- Joins a robot's forearm to its lower arm; houses both drives. 300 a year.
- Datum: elbow axis = y. Forearm axis along x at z 160, wrist toward −x. Millimetres.
- Elbow reducer: seat y 92, pilot Ø190, flange Ø222, 16 M8 on Ø206.
- Elbow motor: seat y 8, pilot Ø110, 4 M8 on Ø145; shaft seal Ø52.
- Forearm reducer: seat x −214, pilot Ø182, 16 M6 on Ø194.
- Gear cover: seat x −132, spigot Ø148, 8 M5 on Ø164, 2 M5 at y −128, z 160±32.
- Gears: Ø141 on axis, Ø57 at y −96.
- Lower arm: hub from y 119. Rubber stop faces, y 122–155, radii 139–171, 24 outside lines ±23.5° from straight down; contact at +81° and −186°.
- User's pad: x −176, z 283, 4 M6, 32×76.
- Socket bracket: (−194, −118, 170), 2 M5, 40 apart.
- Zero marks: Ø6 pin in the middle of the user's pad; plate on the ring's rim at radius 131, y 106, 23.5° from straight down toward +x, 2 M3, 12 apart.
- 1960 N m about y; 1400 N m tilting the forearm seat. IP54.

Two reducer housings stand square to each other, and the metal between them must not give. I cast ring, drum and neck in one piece of ductile iron. Sand suits the volume: the mould parts through the forearm axis, and cores make the gear rooms.

The ring is 250 mm across, which leaves 13 mm round the elbow reducer's seat. The drum is 230 mm. A neck with a front wall and rear web joins them, and a windowed stay on the far side closes the frame. The tilting moment pulls the most loaded M6 screw with 4 × 1400 / (16 × 0.194) = 1.8 kN.

The elbow's motor and reducer seats face opposite ways. A 48 mm bore between them is probed when the casting is turned over, so both end up in line. The gear cover's face points to the rear, but is cut by a disc from inside the drum, in the same holding as the reducer's seat. A cast lug meets the lower arm's stops. Each gear room has a grease port.

CAD program (CadQuery, mm):

```python
"""Elbow."""

import math
import cadquery as cq

ELBOW_OFFSET = 160
J3_RANGE = (-185, 80)
STOCK = 3  # on cast faces that are machined
ZERO_PLATE = (20, 12, 1.5)
ZERO_PLATE_SCREWS = [(-6, 0), (6, 0)]
J3_DATUM = 48
J3_BLOCK_TURN = 23.5
J3_BLOCK_R = (134, 176)
J3_BLOCK_HALF = 24
OVERRUN = 1  # degrees from the end of a range to its bumper
ELBOW_R, ELBOW_NEAR, ELBOW_FAR, J3_MOTOR_SEAT = 125, 47, 116, 8
J3_WALL_FAR, J3_CASE_SEAT = 62, 92
J4_DRUM_R = 115
J4_DRUM_FRONT = -214
J4_DRUM_REAR = -132
J4_COVER_R = 90
J4_COVER_BOLT_R = 82
J4_OPENING = 148
J4_PINION_HOUSING_R = 43
J4_PINION_ROOM_R = 33
BRACKET_AT = -209
BRACKET_SEAT = -118
BRACKET_HEIGHT = 170
BRACKET_FOOT = 15
ELBOW_PAD_TOP = 123
ELBOW_PAD_AT = -176

J3_MOTOR_PILOT, J3_MOTOR_PCD, J3_MOTOR_SCREW = 110, 145, 8
J4_MOTOR_PCD = 90
J3_UNIT_D, J3_UNIT_PILOT = 222, 190
J4_UNIT_PILOT = 182
J3_CASE_BOLTS, J4_CASE_BOLTS = (8, 103, 16), (6, 97, 16)  # screw, radius, count
J4_SPUR = (1.5, 36, 92)  # module, pinion, wheel
J4_MOTOR_R = J4_SPUR[0] * (J4_SPUR[1] + J4_SPUR[2]) / 2
J3_SEAL = (35, 52, 7)
PITCH = {3: 0.5, 5: 0.8, 6: 1, 8: 1.25}


def up(z, x=0, y=0):
    return cq.Plane((x, y, z), (1, 0, 0), (0, 0, 1))


def near(y, x=0, z=0):
    """Faces the motors' side; its axes are x and z."""
    return cq.Plane((x, y, z), (1, 0, 0), (0, -1, 0))


def far(y, x=0, z=0):
    """Faces the lower arm's side; its axes are -x and z."""
    return cq.Plane((x, y, z), (-1, 0, 0), (0, 1, 0))


def front(x, y=0, z=0):
    """Faces the tool; its axes are -y and z."""
    return cq.Plane((x, y, z), (0, -1, 0), (-1, 0, 0))


def rear(x, y=0, z=0):
    """Faces away from the tool; its axes are y and z."""
    return cq.Plane((x, y, z), (0, 1, 0), (1, 0, 0))


def polar(r, angle):
    return r * math.cos(math.radians(angle)), r * math.sin(math.radians(angle))


def ring(r, count, start=0):
    return [polar(r, start + 360 * k / count) for k in range(count)]


def corners(width, height):
    return [(i * width / 2, j * height / 2) for i in (-1, 1) for j in (-1, 1)]


def outline(plane, points):
    """A wire through (u, v) corners. A third number rounds that corner; "arc" makes the point the middle of an arc."""
    edges = []
    for k, point in enumerate(points):
        before, after = points[k - 1], points[(k + 1) % len(points)]
        a, b, c = (cq.Vector(p[0], p[1], 0) for p in (before, point, after))
        if point[-1] == "arc":
            edges.append(cq.Edge.makeThreePointArc(a, b, c))
        elif after[-1] != "arc":
            edges.append(cq.Edge.makeLine(b, c))
    face = cq.Face.makeFromWires(cq.Wire.assembleEdges(edges))
    for point in points:
        if len(point) == 3 and point[2] != "arc":
            corner = cq.Vector(point[0], point[1], 0)
            vertex = min(face.Vertices(), key=lambda v: (v.Center() - corner).Length)
            face = face.fillet2D(point[2], [vertex])
    return cq.Workplane(plane).newObject([face.outerWire().moved(plane.location)]).toPending()


def rounded(width, height, radius, u=0, v=0):
    return [(u + i * width / 2, v + j * height / 2, radius) for i, j in ((-1, -1), (1, -1), (1, 1), (-1, 1))]


def prism(plane, points, height):
    """Extrudes an outline from a plane."""
    return outline(plane, points).extrude(height)


def turned(profile, plane=up(0)):
    """Revolves a profile of (radius, height) about a plane's normal."""
    return outline(cq.Plane(plane.origin, plane.xDir, -plane.yDir), profile).revolve(360, (0, 0), (0, 1))


def band(inner, outer, z0, z1):
    return [(inner / 2, z0), (outer / 2, z0), (outer / 2, z1), (inner / 2, z1)]


def cutters(plane, at, profile):
    """Copies of a turned cutter at points of a plane."""
    shape = turned(profile).val()
    return cq.Workplane(plane).newObject([shape.moved(plane.location * cq.Location((u, v, 0))) for u, v in at])


POINT = math.tan(math.radians(20))


def bore(plane, d, depth=0, above=STOCK + 1, lead=0):
    """A milled round seat or face; lead is the chamfer at its mouth."""
    r = d / 2
    mouth = [(r, -lead), (r + lead, 0)] if lead else [(r, above)]
    if lead and above:
        mouth.append((r + lead, above))
    return turned([(0, above), (0, -depth), (r, -depth), *mouth], plane)


def drilled(plane, at, d, depth):
    r = d / 2
    return cutters(plane, at, [(0, 0), (0, -depth - r * POINT), (r, -depth), (r, 0)])


def finished(plane, at, d, depth, drill, drill_depth):
    """A hole that is drilled first, then tapped or reamed."""
    r, core = d / 2, drill / 2
    return cutters(plane, at, [(0, 0), (0, -drill_depth - core * POINT), (core, -drill_depth), (core, -depth), (r, -depth), (r, 0)])


def reamed(plane, at, d, depth, beyond=1):
    return finished(plane, at, d, depth, d - 0.2, depth + beyond)


def tapped(plane, at, d, depth, pitch=0):
    pitch = pitch or PITCH[d]
    return finished(plane, at, d, depth, d - pitch, depth + 2.5 * pitch)


def stopped(plane, at, d, depth):
    """A tapped hole that must not break into the room behind it."""
    return finished(plane, at, d, depth, d - PITCH[d], depth + 1.6 * PITCH[d])


def grease_port(y, x, z, depth):
    """For a DIN 908 M12x1.5 plug, sunk flush."""
    return [
        bore(near(y, x, z), 20, 3, above=0),
        tapped(near(y + 3, x, z), [(0, 0)], 12, 15, 1.5),
        drilled(near(y, x, z), [(0, 0)], 10.5, depth),
    ]


def case_bolts(bolts):
    return ring(bolts[1], bolts[2], 180 / bolts[2])


def motor_bolts(pcd):
    return ring(pcd / 2, 4, 45)


J4_SEAT = front(J4_DRUM_FRONT, 0, ELBOW_OFFSET)
BRACKET_X = BRACKET_AT + BRACKET_FOOT
BRACKET_ON = near(BRACKET_SEAT, BRACKET_X, BRACKET_HEIGHT)
zero_z, zero_x = polar(1, 180 - J3_BLOCK_TURN)
ELBOW_ZERO_ON = cq.Plane(((ELBOW_R + 6) * zero_x, ELBOW_FAR - 10, (ELBOW_R + 6) * zero_z), (zero_z, 0, -zero_x), (zero_x, 0, zero_z))
BRACKET_SCREWS = ring(20, 2, 90)
J4_COVER_SCREWS = [polar(J4_COVER_BOLT_R, way * a) for way in (-1, 1) for a in (21, 62, 103, 144)]
J4_LOBE_SCREWS = [(u - J4_MOTOR_R, v) for u, v in motor_bolts(J4_MOTOR_PCD) if u < 0]  # the motor's outer two screws go through the cover into the elbow
ELBOW_PLUG_AT = (-98, -152, 92)
BACK_FACER, BACK_FACE_RUN = 125, J4_UNIT_PILOT / 2 - 13  # the disc that faces the gear cover's seat, and how far its arbor can run aside in the J4 bore


def elbow_lug():
    """The lug on the elbow's far side: its flanks lie where the bumpers' faces come to, one degree past each end of J3's range"""
    def flank(way, turn):
        c, s = polar(1, turn + 180 + way * J3_BLOCK_TURN)
        x = way * J3_BLOCK_HALF
        return [(x * c + r * s, r * c - x * s, 3) for r in (J3_BLOCK_R[0] - 6, J3_BLOCK_R[1] - 6)]

    (a, b), (c, d) = flank(1, J3_RANGE[1] + OVERRUN), flank(-1, J3_RANGE[0] - OVERRUN)
    return [a, b, d, c]


def elbow_casting():
    drum, face = rear(0, 0, ELBOW_OFFSET), J4_DRUM_FRONT - STOCK

    def sweep_out(t):
        return [polar(ELBOW_R - t, 265), (*polar(ELBOW_R - t, 240), "arc"), polar(ELBOW_R - t, 210), (-155 + 0.7 * t, -3.5 + 0.7 * t, "arc"), (face + 0.5 * t, 40 + 0.9 * t)]

    part = turned([(0, ELBOW_NEAR), (ELBOW_R, ELBOW_NEAR, 7), (ELBOW_R, ELBOW_FAR + STOCK), (0, ELBOW_FAR + STOCK)], far(0))
    part = part.union(turned([(0, face), (J4_DRUM_R, face), (J4_DRUM_R, -180), (110, -154, "arc"), (J4_COVER_R + 3, J4_DRUM_REAR - 0.5), (J4_COVER_R + 3, J4_DRUM_REAR + STOCK), (0, J4_DRUM_REAR + STOCK)], drum))

    # the neck between ring and drum
    neck = [(-80, -84), (-146, 0, "arc"), (-205, 44), (-205, 130), (-138, 130), (-125, 66), (60, 66)]
    part = part.union(prism(near(ELBOW_FAR - 12), neck, ELBOW_FAR - 12 - ELBOW_NEAR - 1))

    # front wall: it sweeps out of the ring's rim and widens to the drum
    front_wall = prism(near(ELBOW_FAR), [*sweep_out(0), (face, 120), (face + 15, 120), (face + 15, 48), *sweep_out(11)[-2::-1]], 220).intersect(
        prism(rear(-230), [(ELBOW_NEAR + 9, -126), (6, -40, "arc"), (-56, 40), (-98, 120), (104, 120), (103, 40), (108, -18, "arc"), (ELBOW_FAR - 1, -70), (ELBOW_FAR - 1, -126)], 230)
    )
    part = part.union(front_wall)

    # rear web, from the drum's underside round to the motor pad
    rear_web = (
        prism(near(100), [(-142, 125), (-138, 55, 22), (20, 55), (20, 66), (-124, 66, 36), (-129, 125)], 190)
        .intersect(prism(up(50), [(-145, -84), (-122, -72), (-70, 2, "arc"), (20, ELBOW_NEAR + 6), (20, 100), (-145, 100)], 90))
        .cut(turned(band(0, 2 * J4_COVER_R + 7.6, J4_DRUM_REAR - 1, 0), drum))
    )
    part = part.union(rear_web)

    # stay on the far side, with its window
    part = part.union(prism(near(ELBOW_FAR - 6), [(-150, 100), (-150, 215), (-128, 232, 10), (30, 134, 60), (86, 84), (0, 60)], 16))
    part = part.cut(prism(near(ELBOW_FAR), [(-118, 204, 6), (-118, 140, 10), (-40, 128), (6, 126, 3)], 30))
    part = part.union(prism(near(ELBOW_FAR + 28), elbow_lug(), 50))

    # J3 motor pad with its four posts
    part = part.union(turned([(0, -ELBOW_NEAR - 2), (71, -ELBOW_NEAR - 2), (71, -ELBOW_NEAR + 1), (66, -ELBOW_NEAR + 6), (64, STOCK - J3_MOTOR_SEAT), (0, STOCK - J3_MOTOR_SEAT)], near(0)))
    part = part.union(prism(near(J3_MOTOR_SEAT - STOCK), rounded(120, 120, 12), J3_MOTOR_SEAT - STOCK - ELBOW_NEAR - 2))
    for u, v in motor_bolts(J3_MOTOR_PCD):
        part = part.union(turned([(0, -ELBOW_NEAR - 2), (19, -ELBOW_NEAR - 2), (19, -ELBOW_NEAR + 1), (15, -ELBOW_NEAR + 6), (14, STOCK - J3_MOTOR_SEAT), (0, STOCK - J3_MOTOR_SEAT)], near(0, u, v)))

    # pinion housing, accessory pad, bracket pad and grease boss on the drum
    part = part.union(turned([(0, -184), (17, -183), (37, -168, "arc"), (J4_PINION_HOUSING_R, -150), (J4_PINION_HOUSING_R, J4_DRUM_REAR + STOCK), (0, J4_DRUM_REAR + STOCK)], rear(0, -J4_MOTOR_R, ELBOW_OFFSET)))
    pad_top = ELBOW_OFFSET + ELBOW_PAD_TOP
    pad_foot = cq.selectors.BoxSelector((ELBOW_PAD_AT - 30, -52, pad_top - 40), (ELBOW_PAD_AT + 30, 52, pad_top - 4), boundingbox=True)
    part = part.union(prism(up(pad_top - 38, ELBOW_PAD_AT), rounded(56, 100, 8), 38)).edges(pad_foot).fillet(5)
    bracket_foot = cq.selectors.BoxSelector((BRACKET_X - 12, BRACKET_SEAT + 1, BRACKET_HEIGHT - 32), (BRACKET_X + 12, BRACKET_SEAT + 16, BRACKET_HEIGHT + 32), boundingbox=True)
    part = part.union(prism(near(BRACKET_SEAT + 14, BRACKET_X, BRACKET_HEIGHT), rounded(20, 60, 5), 14 + 2)).edges(bracket_foot).fillet(3)
    part = part.union(cq.Workplane(near(*ELBOW_PLUG_AT)).circle(13).extrude(-48))
    part = part.union(prism(ELBOW_ZERO_ON, rounded(ZERO_PLATE[0] + 2, 26, 3, 0, -6), -14))
    for u, v in J4_LOBE_SCREWS:  # two bosses on the pinion housing; they have stock only as far as the face is cut
        part = part.union(turned([(0, -153), (5.5, -153, 3), (7, J4_DRUM_REAR - 1), (0, J4_DRUM_REAR - 1)], rear(0, u, ELBOW_OFFSET + v)))
        stock = cq.Workplane(rear(J4_DRUM_REAR - 1, u, ELBOW_OFFSET + v)).circle(7).extrude(STOCK + 1)
        reach = cq.Workplane(rear(J4_DRUM_REAR - 1, -BACK_FACE_RUN, ELBOW_OFFSET)).circle((BACK_FACER - 1) / 2).extrude(STOCK + 1)
        part = part.union(stock.intersect(reach))
    return part.cut(elbow_hollows())


def elbow_hollows():
    """The J3 reducer's room, the J4 gear chamber and the pocket in the neck"""
    pilot, flange = J3_UNIT_PILOT / 2 - STOCK, J3_UNIT_D / 2 + 1 - STOCK
    part = turned([(0, -25), (21, -25), (21, 32, 3), (34, 34, 4), (38, J3_WALL_FAR, 3), (pilot, J3_WALL_FAR, 3), (pilot, J3_CASE_SEAT + STOCK), (flange, J3_CASE_SEAT + STOCK), (flange, 150), (0, 150)], far(0))
    pilot, opening = J4_UNIT_PILOT / 2 - STOCK, J4_OPENING / 2 - STOCK
    return (
        part
        .union(turned([(0, -245), (pilot, -245), (pilot, -190, 5), (pilot + 8, -184, 5), (pilot + 6, -166, 10), (opening + 6, -143, 4), (opening, -141), (opening, -100), (0, -100)], rear(0, 0, ELBOW_OFFSET)))
        .union(prism(near(140), [(-186, 36, 5), (-152, 14), (-136, -2, 2), (-133, 50, 8), (-146, 58, 3), (-160, 50)], 78))
        .union(turned([(0, -170), (J4_PINION_ROOM_R, -170, 8), (J4_PINION_ROOM_R, -100), (0, -100)], rear(0, -J4_MOTOR_R, ELBOW_OFFSET)))
    )


def elbow_cuts():
    back = rear(J4_DRUM_REAR, 0, ELBOW_OFFSET)
    back_face = front(J4_DRUM_REAR + 4, 0, ELBOW_OFFSET)
    pad = up(ELBOW_OFFSET + ELBOW_PAD_TOP, ELBOW_PAD_AT)
    return [
        # J3 ring face and case seat
        bore(far(ELBOW_FAR), 2 * ELBOW_R + 2),
        bore(far(ELBOW_FAR), J3_UNIT_D + 2, ELBOW_FAR - J3_CASE_SEAT, lead=1),
        # J3 case pilot and bolts
        bore(far(J3_CASE_SEAT), J3_UNIT_PILOT, J3_CASE_SEAT - J3_WALL_FAR - 3, lead=1),
        tapped(far(J3_CASE_SEAT), case_bolts(J3_CASE_BOLTS), J3_CASE_BOLTS[0], 18),
        # J3 motor face, pilot and screws
        bore(near(J3_MOTOR_SEAT), 176),
        bore(near(J3_MOTOR_SEAT), J3_MOTOR_PILOT, 4, lead=0.5),
        tapped(near(J3_MOTOR_SEAT), motor_bolts(J3_MOTOR_PCD), J3_MOTOR_SCREW, 18),
        # J3 input seal and datum
        bore(near(J3_MOTOR_SEAT + 4), J3_SEAL[1], 15, lead=1),
        bore(near(J3_MOTOR_SEAT + 19), J3_DATUM, 8, above=0),
        # J3 grease
        *grease_port(ELBOW_NEAR, 0, -87, 17),
        # J4 case face, pilot and bolts
        prism(J4_SEAT, rounded(250, 270, 11, 0, -10), STOCK + 1),
        bore(J4_SEAT, J4_UNIT_PILOT, 28, lead=1),
        tapped(J4_SEAT, case_bolts(J4_CASE_BOLTS), J4_CASE_BOLTS[0], 13),
        # gear cover pilot
        bore(front(J4_DRUM_REAR - 12, 0, ELBOW_OFFSET), J4_OPENING, 12 + STOCK + 1, above=0, lead=0.3),
        # gear cover face and pinion housing face, cut from inside the J4 bore
        cq.Workplane(back_face).circle((2 * J4_COVER_R + 7) / 2).extrude(4),
        cq.Workplane(back_face).center(BACK_FACE_RUN / 2, 0).slot2D(BACK_FACE_RUN + BACK_FACER, BACK_FACER).extrude(4),
        # gear cover screws
        stopped(back, J4_COVER_SCREWS, 5, 7.5),
        tapped(back, J4_LOBE_SCREWS, 5, 11),
        # bracket pad and screws
        prism(BRACKET_ON, rounded(28, 74, 7), 6),
        tapped(BRACKET_ON, BRACKET_SCREWS, 5, 10),
        # J4 grease
        *grease_port(*ELBOW_PLUG_AT, 62),
        # accessory pad, with the J4 zero pin
        tapped(pad, corners(32, 76), 6, 12),
        reamed(pad, [(0, 0)], 6, 8),
        # zero plate screws
        tapped(ELBOW_ZERO_ON, ZERO_PLATE_SCREWS, 3, 6),
    ]


elbow = elbow_casting()
for cutter in elbow_cuts():
    elbow = elbow.cut(cutter, clean=False)

result = elbow
```
